- Holds an eye carrier beside a toy figure's head, leaning 30 degrees so that its inner face looks down and inwards.
- Datum: middle of the head's side face, 7.5 mm from the figure's centre plane. That face has a groove running front to back.
- The carrier is a 15 mm cube with a stud in the middle of its inner face: head 4.09 mm across and 2.55 mm high. It also slides in front to back.
- A 30.5 mm wheel turns in front of each carrier, centred on it. The left and right wheels must not touch. Keep the carrier's centre 11 to 15 mm out from the datum.
- Groove: 4 mm round, centred 2.1 mm under the face, mouth 3 mm.
- A child may press on the carrier with 10 N.
- Two per figure, 40,000 a year, indoors.

Wheels of 30.5 mm need their centres further apart than that. The wedge puts each carrier's centre 13.4 mm out from the head's face, so the eyes are 2 x (7.5 + 13.4) = 42 mm apart and 11 mm clear of each other.

The upright face has a stud, the leaning face a groove. The block grows from about 3 mm at the top to almost 11 mm at the bottom, which leaves some 3 mm between the groove and the upright face. A 10 N press on the carrier's outer edge, 23.7 mm out, gives 237 N mm at the stud: about 32 N on a 2.9 mm square neck, or 4 MPa.

PA6 keeps the groove's lips springy. The wedge is injection moulded and parted across its groove, and the same piece serves left and right. A pocket 12.6 x 2.4 mm and 5 mm deep, cored from the upright face, thins the thick end. Some 4.5 mm of solid PA6 stays between the pocket's floor, the groove and the leaning face, and can still sink, so the gate belongs at this end, where it can be packed until it sets.

CAD program (OpenSCAD, mm):

```openscad
// Angle block. A stud on the upright face at x = 0, a groove in the face that leans.

$fn = 96;

GRID = 15;
HALF = GRID / 2;
POCKET_DRAFT = 1;
POCKET_R = 0.9;
FLOOR_R = 0.4;
EDGE_R = 0.2;
WALL = 1.2;
TIGHT = 0.09;  // on the stud's diameter; the moulds of all faces that grip are tuned to +-0.03
CHANNEL_D = 4;
CHANNEL_AT = 2.1;  // its centre under the face
MOUTH_W = 3;
MOUTH_BREAK = 0.15;
STUD_W = CHANNEL_D + TIGHT;
STUD_NECK = 2.9;
STUD_H = 2.55;
STUD_CORNER = 0.4;  // lead-in on the head's four corners
LEAN = 30;
LEAN_R = 13.9;  // from the line where its faces would meet to their middle
WEDGE_POCKET_Z = -4;
WEDGE_POCKET_H = 2.4;
WEDGE_POCKET_DEPTH = 5;
EPS = 0.01;

// The round part of the system's groove, under a face at y = 0.
module channel_section() {
    translate([0, -CHANNEL_AT]) circle(d = CHANNEL_D);
}

// The groove's mouth, with its edges broken.
module mouth_section() {
    half = MOUTH_W / 2;
    flare = half + 4 * MOUTH_BREAK;
    polygon([
        [half, -CHANNEL_AT], [half, -MOUTH_BREAK], [flare, 3 * MOUTH_BREAK],
        [-flare, 3 * MOUTH_BREAK], [-half, -MOUTH_BREAK], [-half, -CHANNEL_AT]
    ]);
}

// The system's keyhole groove under z = 0, centred along x. It is parallel, so that it grips a stud anywhere along its length.
module groove(length) {
    rotate([90, 0, 90])
        linear_extrude(length, center = true) {
            channel_section();
            mouth_section();
        }
}

module stud_outline() {
    intersection() {
        union() {
            translate([0, CHANNEL_AT]) circle(d = STUD_W);
            translate([-STUD_NECK / 2, -EPS]) square([STUD_NECK, CHANNEL_AT + EPS]);
        }
        translate([-HALF, -EPS]) square([GRID, STUD_H + EPS]);
    }
}

// The system's stud on z = 0: its head fits the groove both ways round.
module stud() {
    across_corners = (STUD_W - STUD_CORNER) * sqrt(2);
    intersection() {
        rotate([90, 0, 0]) linear_extrude(2 * STUD_W, center = true) stud_outline();
        rotate([90, 0, 90]) linear_extrude(2 * STUD_W, center = true) stud_outline();
        rotate(45) cube([across_corners, across_corners, GRID], center = true);
    }
}

// A cored pocket under z = 0.
module pocket(length, width, depth, angle = POCKET_DRAFT) {
    // centre of the floor's fillet, in the section of a corner
    fillet_x = POCKET_R - (depth - FLOOR_R) * tan(angle) - FLOOR_R / cos(angle);
    fillet_z = FLOOR_R - depth;
    steps = 24;
    section = concat(
        [[0, -depth], [0, EPS], [POCKET_R + EPS * tan(angle), EPS]],
        [for (i = [0:steps])
            let (a = angle + (90 - angle) * i / steps)
            [fillet_x + FLOOR_R * cos(a), fillet_z - FLOOR_R * sin(a)]]
    );
    hull()
        for (x = [-1, 1], y = [-1, 1])
            translate([x * (length / 2 - POCKET_R), y * (width / 2 - POCKET_R), 0])
                rotate_extrude() polygon(section);
}

module leaning_face() {
    translate([0, 0, LEAN_R]) rotate([0, -LEAN, 0]) translate([0, 0, -LEAN_R]) children();
}

// A point of the leaning face, in x and z.
function on_leaning_face(z) =
    [(LEAN_R - z) * sin(LEAN), LEAN_R - (LEAN_R - z) * cos(LEAN)];

upper = on_leaning_face(HALF);
lower = on_leaning_face(-HALF);

// The wedge, with all its edges rounded.
module wedge() {
    steps = 24;
    rotate([90, 0, 0])
        hull()
            for (i = [0:steps]) {
                a = 90 * i / steps;
                linear_extrude(2 * (HALF - EDGE_R + EDGE_R * sin(a)), center = true)
                    offset(r = EDGE_R * cos(a))
                        offset(delta = -EDGE_R)
                            polygon([[0, -HALF], lower, upper, [0, HALF]]);
            }
}

difference() {
    union() {
        difference() {
            wedge();
            leaning_face() rotate([90, 0, 90]) groove(GRID + 2 * EPS);
        }
        rotate([-90, 0, 90]) stud();
    }
    translate([0, 0, WEDGE_POCKET_Z])
        rotate([-90, 0, 90])
            pocket(GRID - 2 * WALL, WEDGE_POCKET_H, WEDGE_POCKET_DEPTH);
}
```
